An outdoor robot of up to 70 kg needs a straight bottom member along each side of its chassis, 200 a year. Measured from the member's front end, three 20 mm square steel cross tubes meet its inner side at 10, 349 and 700 mm; 20 mm posts stand on it at 10 and 700; solid steel blocks, 26 long and 20 wide, stand on it at 277 and 421 and carry the wheel suspension; and flat plates close the chassis at 0 and 710. When a wheel hits a lip, its block pushes the member with about 190 N vertically and twists it about its length with about 26 N m, in rain and road spray.

Twist governs here, so I want a closed section that welds directly to its steel neighbours. Square tube, 20 × 20 × 1.2 mm in S235, matches the width of posts and blocks.

In torsion the wall sees 26,000 / (2 × 353 × 1.2) = 31 MPa. Even with no support but the end posts, 690 mm apart, the 190 N push would bend it by about 31 N m; over a section modulus of 506 mm³, with the corners' rounding taken off, that is 61 MPa. Both are low for this steel, so a thicker wall would only add mass.

The tube is sawn square to 710 mm, so that both end plates lie flat. It has no holes: everything that meets it is welded on, and nothing is screwed into it. That keeps the closed section whole where the blocks twist it, and lets one piece serve either side. Powder coating follows once the frame is welded.

CAD program (FreeCAD, mm):

```python
"""Lower rail."""

import FreeCAD as App
import Part
from FreeCAD import Vector

TUBE, TUBE_WALL, TUBE_R = 20, 1.2, 2
FRAME_FRONT = -349
FRAME_REAR = 361

RAIL_L = FRAME_REAR - FRAME_FRONT


def rounded_bar(width, radius, length):
    """A square bar with rounded long edges, centred on the z axis."""
    bar = Part.makeBox(width, width, length, Vector(-width / 2, -width / 2, 0))
    long_edges = [e for e in bar.Edges if abs(e.CenterOfMass.z - length / 2) < 1e-6
                  and e.BoundBox.ZLength > length / 2]
    return bar.makeFillet(radius, long_edges)


def square_tube(length):
    outer = rounded_bar(TUBE, TUBE_R, length)
    inner = rounded_bar(TUBE - 2 * TUBE_WALL, TUBE_R - TUBE_WALL, length)
    return outer.cut(inner)


def make_lower_rail():
    return square_tube(RAIL_L)


result = make_lower_rail()
Part.show(result)
```
